Rubber flaps, 3 mm thick and 628 mm wide, hang from the front and rear lips of a mower's deck to stop clippings and stones, and this part spreads the clamping force so that the rubber doesn't tear at its holes. Lip and flap share a row of 26 holes of 3.2 mm, 24 mm apart and centred on the deck; the row lies 6.5 mm above the lip's lower edge and 6.5 mm below the start of its bend. It is hit by wet grass and grit, and with one at each end of the deck 200 are needed a year.

Rubber held only by small rivet heads would pull through, so a continuous steel strip sandwiches it against the lip. It is laser cut from 2 mm S235, which is stiff enough to press the rubber between holes 24 mm apart.

The strip is 13 mm high with its holes on the centre line. It thus covers the lip's whole flat, from the bend down to the edge, and the flap begins to flex only below the lip. Each hole keeps 4.9 mm of steel above and below.

Its 628 mm length matches the flap and runs 14 mm past the last holes, so the rubber's ends are held too. The corners are rounded to 2 mm. The strip is flat and symmetrical, so the same piece serves front and rear and can't be fitted the wrong way round. Black paint protects it from wet grass.

The part in build123d (millimetres):

```python
"""Clamp strip."""

from build123d import *

SHEET = 2
DECK_X = 320
STRIP_H = 13
RIVET_HOLE = 3.2
RIVET_PITCH = 24
RIVETS = 26
RIVET_X = [(k - (RIVETS - 1) / 2) * RIVET_PITCH for k in range(RIVETS)]


def oblong(width, height):
    return [(-width / 2, -height / 2), (width / 2, -height / 2), (width / 2, height / 2), (-width / 2, height / 2)]


thickness = SHEET
corners = oblong(2 * DECK_X - 12, STRIP_H)
holes = [(x, 0, RIVET_HOLE) for x in RIVET_X]
radius = 2

with BuildPart() as piece:
    with BuildSketch() as outline:
        Polygon(*corners, align=None)
        if radius:
            fillet(outline.vertices(), radius)
        for x, y, d in holes:
            with Locations((x, y)):
                Circle(d / 2, mode=Mode.SUBTRACT)
    extrude(amount=thickness)

result = piece.part
```
